- Job: close the front of a cable channel in a 19-inch rack. It goes on and comes off by hand, from the front.
- Datum: centre of the channel's back face; distances forward are from that face.
- Mates with two rows of steel fingertips, 434 mm long. Their outer edges are 84.2 mm apart when free and 62.75 mm forward. The 1 mm tips flare outward, rising at 35° to the back face. Below them the fingers lean in to a neck.
- Each row springs inward at about 19 N/mm; a wall bend may be half a degree out, which moves its tips 0.55 mm.
- Four tabs stand 0.8 mm proud of the tips, 8 mm long, centred at ±208.6 mm along the rows.
- Room: 88.9 mm high, 80 mm forward. Rack screws sit at ±232.55 mm.
- Press on under 50 N, free under 30 N, hold a 30 N pull, slide 3 mm at most.
- Comms room; 4,000 a year, on standard tooling.

The tips already spring, so the cover can be a plain folded sheet: 0.8 mm DC01, laser-cut, bent on a brake and powder-coated black.

From the face, each long edge slopes down at 40° and turns into a hook. A 4 mm lip then leans in by 15° to a nose, 1.5 mm inside the free tips. Once past the nose, the tips seat in the hook, still held in by 0.7 mm. That is more than the 0.55 mm a wall bend may be out, so the cover stays tight.

A 5.5 mm lead-in turns out by 30° below the nose. It cams the tips inward on the way on, and gives a fingertip an edge to lift; its corners are rounded to 2 mm. Over the lead-ins the cover is 88.1 mm wide, inside the 88.9 mm allowed.

Four 10 mm slots through the hook bends take the tabs, with 2 mm of play. The cover ends flush with the rows, at 434 mm, clear of the rack screws.

CAD program (FreeCAD, mm):

```python
"""Cover."""

import FreeCAD as App
import Part
from FreeCAD import Vector
from math import cos, radians, sin, tan

DUCT_T, COVER_T = 1, 0.8  # sheet
COVER_R = 0.8
LENGTH = 434  # walls and cover
DEPTH = 70  # from the channel's back face to the face of the fitted cover
PANEL_H = 88.1
FINGERS = 16
SLOT_W = 11
KNEE_Z = 48.5
NECK_L, NECK_ANGLE = 13, 35
FLARE_L = 7
SHOULDER_ANGLE = 40
LIP_L, LIP_ANGLE = 4, 15  # the nose stands 0.8 inside the seated tips
LEAD_L, LEAD_ANGLE = 5.5, 30
LEAD_R = 2  # corners of the lead-ins, which a fingertip lifts
GRIP = 0.7  # the fitted cover holds each row of tips in by this much, more than the bends scatter
LATCH_L, LATCH_R = 10, 0.5  # slot for a tab
LATCH_ABOVE, LATCH_BELOW = 1.2, 0.6  # it runs so far past the hook's bend, into the shoulder and the lip
HOOK_R = COVER_R + COVER_T / 2  # on the middle line
HOOK_BEND = 90 - SHOULDER_ANGLE + LIP_ANGLE
PITCH = (LENGTH + SLOT_W) / FINGERS
FINGER_W = PITCH - SLOT_W
TAB_X = LENGTH - FINGER_W  # between the two tabs of a wall


def step(point, length, angle):
    """The point (y, z) of a section that lies so far from another, at an angle from +y."""
    return point[0] + length * cos(radians(angle)), point[1] + length * sin(radians(angle))


FOOT = (PANEL_H - DUCT_T) / 2, DUCT_T / 2
KNEE = FOOT[0], KNEE_Z
NECK = step(KNEE, NECK_L, 90 + NECK_ANGLE)
TIP = step(NECK, FLARE_L, NECK_ANGLE)
SEAT = step(step(TIP, DUCT_T / 2, NECK_ANGLE - 90), GRIP + COVER_R, 180)  # centre of a hook's inside radius, in which a tip's outer edge bears
HOOK = step(SEAT, HOOK_R / cos(radians(HOOK_BEND / 2)), HOOK_BEND / 2 - LIP_ANGLE)
BROW = step(HOOK, (DEPTH - COVER_T / 2 - HOOK[1]) / sin(radians(SHOULDER_ANGLE)), 180 - SHOULDER_ANGLE)
NOSE = step(HOOK, LIP_L, 270 - LIP_ANGLE)
LEAD = step(NOSE, LEAD_L, 270 + LEAD_ANGLE)
FITTED_Z = step(LEAD, COVER_T / 2, 180 + LEAD_ANGLE)[1]  # the lead-ins' lower edge, which is the cover's own z = 0


def sheet_side(distance):
    """Sharp corners of one half of the section, so far outside its middle line."""
    return [
        step(BROW, distance / cos(radians(SHOULDER_ANGLE / 2)), 90 - SHOULDER_ANGLE / 2),
        step(HOOK, distance / cos(radians(HOOK_BEND / 2)), HOOK_BEND / 2 - LIP_ANGLE),
        step(NOSE, distance / cos(radians((LIP_ANGLE + LEAD_ANGLE) / 2)), (LEAD_ANGLE - LIP_ANGLE) / 2),
        step(LEAD, distance, LEAD_ANGLE),
    ]


def prism(points, x, length):
    """A section's polygon, extruded along x and centred on the given x."""
    corners = [Vector(x - length / 2, y, z) for y, z in points]
    return Part.Face(Part.makePolygon(corners + corners[:1])).extrude(Vector(length, 0, 0))


def corners_at(part, *points):
    """The edges centred on these points of the section, on both sides."""
    return [
        e for e in part.Edges
        if any(abs(abs(e.CenterOfMass.y) - y) + abs(e.CenterOfMass.z - z) < 0.01 for y, z in points)
    ]


# Face, shoulders, lips and lead-ins
outer, inner = sheet_side(COVER_T / 2), sheet_side(-COVER_T / 2)
half = outer + inner[::-1]
cover = prism(half + [(-y, z) for y, z in reversed(half)], 0, LENGTH)
cover = cover.makeFillet(COVER_R + COVER_T, corners_at(cover, outer[0], outer[1], inner[2]))
cover = cover.makeFillet(COVER_R, corners_at(cover, inner[0], inner[1], outer[2]))
cover = cover.makeFillet(LEAD_R, corners_at(cover, LEAD))

# Latch slots, square to the shoulder and to the lip
bend = HOOK_R * tan(radians(HOOK_BEND / 2))
top = step(HOOK, bend + LATCH_ABOVE, 180 - SHOULDER_ANGLE)
bottom = step(HOOK, bend + LATCH_BELOW, 270 - LIP_ANGLE)
latch = prism([
    step(top, -COVER_T, 90 - SHOULDER_ANGLE),
    step(bottom, -COVER_T, -LIP_ANGLE),
    step(bottom, LIP_L, -LIP_ANGLE),
    step(top, LIP_L, 90 - SHOULDER_ANGLE),
], TAB_X / 2, LATCH_L)
latches = [latch, latch.mirror(Vector(0, 0, 0), Vector(0, 1, 0))]
latches += [s.mirror(Vector(0, 0, 0), Vector(1, 0, 0)) for s in latches]
cover = cover.cut(latches)
cover = cover.makeFillet(LATCH_R, corners_at(cover, top, bottom))

result = cover.translated(Vector(0, 0, -FITTED_Z))
Part.show(result)
```
